Behind the front of a sander's cabinet, the live 115 V terminals of the main switch need an enclosure, which also clamps the switch's bezel to the 1.5 mm sheet. From the window's centre and the crest of the front, which is bowed to 1,700 mm radius, the window is 74 × 162 mm; two posts on the bezel, 28 mm either side and 10 mm up, end 30 mm deep with holes for 4.2 mm tapping screws; the switch, 38 × 54 mm and centred 45 mm up, reaches 45 mm deep; and an earth lug with screws stands on the sheet 40 to 50 mm to the right. Two 7.8 mm cords come from below through M16 glands, the cabinet's frame is 98 mm above the centre and an oil pan's flange 66 mm deep, and fine dust must stay out of all 1,500 a year.

A moulded cup suits this: it insulates, and wells, rim and gland holes come out of one tool. The ABS is a flame-retardant V0 grade, because it surrounds mains terminals. Walls are 2 mm with 1 degree of draft.

The rim follows the curve of the sheet's inside, 1 mm short of it. Hard ABS on bare sheet wouldn't keep fine dust out, because the least warp leaves a gap. So a soft closed-cell sponge strip of 10 × 2 mm is stuck on the sheet under the rim, in four lengths that butt at the corners, and the rim squeezes it to between 1 and 1.5 mm. The strip pushes back with some 70 N, while the screws hold the box near its middle. A plain 2 mm floor would bow by 1 mm or more under that, and leave the strip hardly squeezed. So a rib 14 mm high runs from wall to wall through both wells, below the switch, and keeps the bow under 0.5 mm. From the front, dust can also creep in under the bezel's lip and the switch's flange, which have no strip, so both are bedded in neutral-cure silicone sealant. At 118 × 184 mm the box covers the window and leaves room beside it for the earth lug. The box ends 62 mm behind the crest, 4 mm short of the pan's flange, with 15 mm free behind the switch.

Two wells sink 30 mm into the back and end against the bezel's posts, so 13 mm screws are long enough. If the rim met the sheet just as the wells meet the posts, the screws would have no gap to pull up, and a post or well that is moulded 0.1 mm long would leave the bezel loose. With the lower rim, the screws tighten on the posts, and the squeezed strip holds bezel and box to the sheet. The wells are still 10 mm wide at the bottom, for screw heads of 8 mm.

The two 16.4 mm gland holes are in the lower wall, 36 mm apart, which leaves room to turn the nuts. A slide in the mould forms them.

The model, in build123d:

```python
"""Switch box. A cup that clamps the front sheet against the switch plate, which is the bezel.

The origin is the window's centre, at the crest of the front: x to the right, y up, z out of the cabinet.
So UP in the code points out of the front, and BACK points up.
"""

from math import radians, tan
from build123d import *

DRAFT = 1  # degrees, castings and mouldings
SIDES = (1, -1)
CLEAR = {4: 4.5, 5: 5.5, 6: 6.6, 8: 9, 10: 11}  # screw: clearance hole
UP = (0, 0, 1)
DOWN = (0, 0, -1)
RIGHT = (1, 0, 0)
BACK = (0, 1, 0)
BOW_R = 1700
SKIN = 1.5
GLAND_HOLE = 16.2
PLASTIC = 2
MOULD_R = PLASTIC / 2  # inside corners of the switch plate and box
BOX_W, BOX_H, BOX_DEPTH, BOX_POST = 118, 184, 62, 30
BOX_SCREWS = [(sx * 28, 10) for sx in SIDES]
BOX_WELL_D, BOX_SEAT_R = 11, 0.5  # the well that each screw goes down, and the corner beside its head
BOX_GLANDS, BOX_GLAND_DEPTH = (-18, 18), 38
SEAL_GAP = 1  # from the rim to the sheet, for a sponge strip of 10 x 2
BOX_RIB_H, BOX_RIB_T = 14, 1.4  # the floor's rib


def outline(plane, points):
    """A polygon on a plane; a third number rounds that corner."""
    with BuildSketch(plane) as sketch:
        turn = sum(a[0] * b[1] - b[0] * a[1] for a, b in zip(points, points[1:] + points[:1]))
        Polygon(*[p[:2] for p in (points if turn > 0 else points[::-1])], align=None)
        for u, v, *radius in points:
            if radius and radius[0] > 0:
                fillet(sketch.vertices().sort_by_distance((u, v, 0))[0], radius[0])
    return sketch.sketch


def inset(points, by, closed=True):
    """The same line moved to its left, which is inward on an anticlockwise outline."""
    moved, count = [], len(points)
    for k, (u, v, *radius) in enumerate(points):
        before = (Vector(u, v) - Vector(points[k - 1][:2])).normalized()
        after = (Vector(points[(k + 1) % count][:2]) - Vector(u, v)).normalized()
        if not closed and k in (0, count - 1):
            before = after = after if k == 0 else before
        step = (before + after) * (by / (1 + before.dot(after)))
        radius = [r - by if before.cross(after).Z > 0 else r + by for r in radius]
        moved.append((u - step.Y, v + step.X, *radius))
    return moved


def oblong(u0, u1, v0, v1, *radius):
    return [(u0, v0, *radius), (u1, v0, *radius), (u1, v1, *radius), (u0, v1, *radius)]


def centred(width, height, *radius):
    return oblong(-width / 2, width / 2, -height / 2, height / 2, *radius)


def bosses(diameter, places, way, length, draft=0, mode=Mode.ADD):
    """Round bosses that start at each place and run the given way."""
    standing = (Align.CENTER, Align.CENTER, Align.MIN)
    with Locations(*[Plane(place, z_dir=way) for place in places]):
        if draft:
            Cone(diameter / 2, diameter / 2 - length * tan(radians(draft)), length, align=standing, mode=mode)
        else:
            Cylinder(diameter / 2, length, align=standing, mode=mode)


def cast_boss(diameter, place, way, length, root=0, rounding=1, draft=3):
    """A drafted boss with a rounded end; root is its fillet to a flat wall."""
    spread, tip = diameter + 2 * root + 1, diameter - 2 * length * tan(radians(draft))
    foot = [(0, -1), (spread, -1), (spread, 0)] if root else [(0, 0)]
    with BuildPart() as boss:
        turned([*foot, (diameter, 0, root), (tip, length, rounding), (0, length)])
    return Plane(place, z_dir=way) * boss.part


def holes(diameter, places, way, depth):
    bosses(diameter, places, way, depth, mode=Mode.SUBTRACT)


def on(z, points):
    return [(x, y, z) for x, y in points]


def turned(profile, mode=Mode.ADD):
    """Revolves (diameter, z) points about the z axis."""
    revolve(outline(Plane.XZ, [(d / 2, *rest) for d, *rest in profile]), Axis.Z, mode=mode)


def bow(plane, crest, by=0):
    """The circle of the cabinet's bowed front, whose crest lies at v = crest; by moves it inward."""
    with BuildSketch(plane) as sketch:
        with Locations((0, crest + BOW_R)):
            Circle(BOW_R - by)
    return sketch.sketch


BOW_PLANE = Plane((0, 0, 0), RIGHT, BACK)  # the cabinet's plan, in the axes given at the top

mouth, depth = Plane((0, 0, 0), RIGHT, DOWN), BOX_DEPTH - BOX_POST - PLASTIC
with BuildPart() as box:
    extrude(outline(mouth, centred(BOX_W, BOX_H, 8)), BOX_DEPTH, taper=DRAFT)
    fillet(box.edges().group_by(Axis.Z)[0], 3)
    extrude(outline(mouth, inset(centred(BOX_W, BOX_H, 8), PLASTIC)), BOX_DEPTH - PLASTIC, taper=DRAFT, mode=Mode.SUBTRACT)
    fillet(box.faces().filter_by(Plane.XY).sort_by(Axis.Z)[1].edges(), MOULD_R)
    extrude(bow(BOW_PLANE, 0, SKIN + SEAL_GAP), BOX_H, both=True, mode=Mode.INTERSECT)
    # a rib from wall to wall, through both wells, keeps the floor from bowing under the strip's push
    rib_foot = Plane((0, BOX_SCREWS[0][1], PLASTIC / 2 - BOX_DEPTH), RIGHT, UP)
    extrude(outline(rib_foot, centred(BOX_W - 2.2 * PLASTIC, BOX_RIB_T)), PLASTIC / 2 + BOX_RIB_H, taper=DRAFT)
    # two screw wells, blended into the floor
    add([cast_boss(BOX_WELL_D + 2 * PLASTIC, place, UP, depth, MOULD_R, BOX_SEAT_R + PLASTIC, DRAFT) for place in on(PLASTIC - BOX_DEPTH, BOX_SCREWS)])
    add([cast_boss(BOX_WELL_D, place, UP, depth, MOULD_R + PLASTIC, BOX_SEAT_R, DRAFT) for place in on(-BOX_DEPTH, BOX_SCREWS)], mode=Mode.SUBTRACT)
    holes(CLEAR[4], on(-BOX_POST, BOX_SCREWS), DOWN, PLASTIC)
    holes(GLAND_HOLE + 0.2, [(x, -BOX_H / 2, -BOX_GLAND_DEPTH) for x in BOX_GLANDS], BACK, 2 * PLASTIC)

result = box.part
```
